A drone's landing leg is a carbon tube, 16 mm outside and 14 mm inside. It must be held under a 1.6 mm plate, leaning outward 18° from upright, and come out for packing or repair.

Datum: the point where the leg's axis meets the plate's underside.

- The plate has four 2.9 mm holes at (±11.5, ±11.5) mm and two 4 mm holes at (0, ±11.5) mm, with x pointing outward.
- A 10 mm rail runs along y, 33.5 mm inboard and 11.5 mm below the plate. Tools can reach in along the rail's direction.
- A hard landing pushes up with 150 N at the foot, 81 mm outboard: 12 N·m at the plate.
- The leg must not turn, or the skids lose their line.
- Outdoors, -10 to 45 °C.
- 20,000 a year.

A slanted flange with a slit collar does the job in one piece of glass-filled nylon, injection moulded along the leg's axis.

The collar grips the tube over about 19 mm. An inner shoulder stops the tube, so landing force goes into solid material while the clamp prevents turning and pulling out. One M2.5 screw at 0.25 N·m gives 0.25 / (0.2 × 0.0025) = 500 N. Its ears point inward and its axis lies along the rail, where a driver can reach. A hexagonal pocket holds the nut.

The flange is 4.4 mm thick, which with the 1.6 mm plate suits a 6 mm screw. Four 3.5 mm holes take brass inserts and are drilled afterwards, because they slant to the mould's pull. The landing moment loads two of them with about 12,000 / 23 / 2 = 260 N each.

Two pegs locate the flange. They taper by 22° so that they too leave the mould along the leg.

The part in FreeCAD (millimetres):

```python
"""Leg socket."""

import math
import FreeCAD as App
import Part
from FreeCAD import Vector


def cos(angle):
    return math.cos(math.radians(angle))


def tan(angle):
    return math.tan(math.radians(angle))


SIDES = (1, -1)
DRAFT = 0.75
LEAD_IN = 0.4
PLATE_SCREW_L = 6
SCREW_HOLE = 2.9
SPOT_FACE_D = 5.1
NUT_TRAP_AF = 5.15
INSERT_D = 3.5
PLATE_T = 1.6
LEG_D = 16
SPLAY = 18
CLAMP_GRIP = 7.2  # from the head of a clamp screw (tightened to 0.25 N m) to its nut; the tip stands two pitches past the nylon ring
CLAMP_PLAY = 0.04  # room in a seat before it is drawn shut
SOCKET_D, SOCKET_L, SOCKET_BLEND = 21.6, 24, 1.2
SOCKET_SEAT, SOCKET_CORE = 4.5, 13  # the shoulder on which the leg stops
FLANGE, FLANGE_T, FLANGE_CORNER, SOCKET_SCREW_AT = (32.6, 35.4), PLATE_SCREW_L - PLATE_T, 4.5, 11.5
SLIT, EAR, EAR_CORNER, PINCH_AT = 1.9, (16.2, 11.4), 1.2, (11.6, 18.5)  # the ears point inward, and their screw lies along the rails
SOCKET_PEG_DRAFT = SPLAY + 4  # the two pegs leave the mould along the leg
PEG_D = 3.7
PEG_H = 1.4


def four(x, y):
    return [(a * x, b * y) for a in SIDES for b in SIDES]


SOCKET_PEGS = [(0, s * SOCKET_SCREW_AT) for s in SIDES]
SOCKET_TOP = FLANGE[0] / 2 * tan(SPLAY) + 1
PINCH_PLACE = App.Placement(Vector(-PINCH_AT[0], -CLAMP_GRIP / 2, -PINCH_AT[1]),
                            App.Rotation(Vector(1, 0, 0), 90) * App.Rotation(Vector(0, 0, 1), 90))
PLATE_FACE = App.Placement(Vector(0, 0, 0), App.Rotation(Vector(0, 1, 0), SPLAY))  # the plate, seen from the socket


def rounded_rectangle(size, corner, x, z, inset):
    """A rounded rectangle around (x, 0, z), drawn in by the inset on every side."""
    a, b, r = size[0] / 2 - inset, size[1] / 2 - inset, corner - inset
    up = Vector(0, 0, 1)
    return Part.Wire([
        Part.makeLine(Vector(x + a, r - b, z), Vector(x + a, b - r, z)),
        Part.makeCircle(r, Vector(x + a - r, b - r, z), up, 0, 90),
        Part.makeLine(Vector(x + a - r, b, z), Vector(x - a + r, b, z)),
        Part.makeCircle(r, Vector(x - a + r, b - r, z), up, 90, 180),
        Part.makeLine(Vector(x - a, b - r, z), Vector(x - a, r - b, z)),
        Part.makeCircle(r, Vector(x - a + r, r - b, z), up, 180, 270),
        Part.makeLine(Vector(x - a + r, -b, z), Vector(x + a - r, -b, z)),
        Part.makeCircle(r, Vector(x + a - r, r - b, z), up, 270, 360),
    ])


def drafted_block(size, corner, x, length):
    """A rounded block that hangs from SOCKET_TOP and narrows downward by 1 degree."""
    return Part.makeLoft([rounded_rectangle(size, corner, x, SOCKET_TOP - length, length * tan(1)),
                          rounded_rectangle(size, corner, x, SOCKET_TOP, 0)], True, True)


def hexagon(across_flats, z):
    r = across_flats / 2 / cos(30)
    points = [Vector(r * cos(60 * i), r * math.sin(math.radians(60 * i)), z) for i in range(6)]
    return Part.makePolygon(points + points[:1])


def pinch_hole(width):
    """Room for a clamp screw through lugs of that width, along -z from the head's seat at z = 0, and for its nut at the far end."""
    sink = (width - CLAMP_GRIP) / 2
    shank = Part.makeCylinder(SCREW_HOLE / 2, CLAMP_GRIP, Vector(0, 0, -CLAMP_GRIP))
    head = Part.makeCone(SPOT_FACE_D / 2, SPOT_FACE_D / 2 + sink * tan(DRAFT), sink)
    nut = Part.makeLoft([hexagon(NUT_TRAP_AF + 2 * sink * tan(DRAFT), -CLAMP_GRIP - sink),
                         hexagon(NUT_TRAP_AF, -CLAMP_GRIP)], True, True)
    return shank.multiFuse([head, nut])


def socket_leg_room():
    """The leg's seat and the slit, which both open toward the leg."""
    bore = (LEG_D + CLAMP_PLAY) / 2
    profile = [(0, SOCKET_TOP), (0, -SOCKET_L), (bore + LEAD_IN, -SOCKET_L), (bore, LEAD_IN - SOCKET_L), (bore, -SOCKET_SEAT),
               (SOCKET_CORE / 2, -SOCKET_SEAT), (SOCKET_CORE / 2 - (SOCKET_TOP + SOCKET_SEAT) * tan(1), SOCKET_TOP)]
    # the seam of the seat lies in the slit
    points = [Vector(-x, 0, z) for x, z in profile]
    seat = Part.Face(Part.makePolygon(points + points[:1])).revolve(Vector(0, 0, 0), Vector(0, 0, -1), 360)
    low = SLIT / 2
    high = low - (SOCKET_L + SOCKET_TOP) * tan(DRAFT)
    points = [Vector(0, -low, -SOCKET_L), Vector(0, -high, SOCKET_TOP), Vector(0, high, SOCKET_TOP), Vector(0, low, -SOCKET_L)]
    slit = Part.Face(Part.makePolygon(points + points[:1])).extrude(Vector(-EAR[0] - 1, 0, 0))
    return seat.fuse(slit)


def make_leg_socket():
    """A slit collar on a slanted flange. z is the leg's axis; the origin is where it meets the bottom plate."""
    plate = PLATE_FACE.toMatrix()
    length = SOCKET_L + SOCKET_TOP

    below = Part.makeBox(100, 100, 50, Vector(-50, -50, -FLANGE_T - 50)).transformed(plate)
    socket = drafted_block(FLANGE, FLANGE_CORNER, 0, SOCKET_L).cut(below)
    collar = Part.makeCone(SOCKET_D / 2 - length * tan(1), SOCKET_D / 2, length, Vector(0, 0, -SOCKET_L))
    collar.rotate(Vector(0, 0, 0), Vector(0, 0, 1), 180)  # its seam lies between the ears
    socket = socket.fuse(collar)

    # where the collar leaves the flange's underside
    root = [e for e in socket.Edges
            if abs(PLATE_FACE.inverse().multVec(e.CenterOfMass).z + FLANGE_T) < 0.01
            and math.hypot(e.CenterOfMass.x, e.CenterOfMass.y) < 12]
    socket = socket.makeFillet(SOCKET_BLEND, root)

    socket = socket.fuse(drafted_block(EAR, EAR_CORNER, -EAR[0] / 2, length))
    above = Part.makeBox(100, 100, 50, Vector(-50, -50, 0)).transformed(plate)
    socket = socket.cut(above)

    for x, y in SOCKET_PEGS:
        peg = Part.makeCone(PEG_D / 2, PEG_D / 2 - PEG_H * tan(SOCKET_PEG_DRAFT), PEG_H, Vector(x, y, 0))
        socket = socket.fuse(peg.transformed(plate))

    socket = socket.cut(socket_leg_room())
    socket = socket.cut(pinch_hole(EAR[1]).transformed(PINCH_PLACE.toMatrix()))
    for x, y in four(SOCKET_SCREW_AT, SOCKET_SCREW_AT):
        socket = socket.cut(Part.makeCylinder(INSERT_D / 2, FLANGE_T, Vector(x, y, -FLANGE_T)).transformed(plate))
    return socket


result = make_leg_socket()
Part.show(result)
```
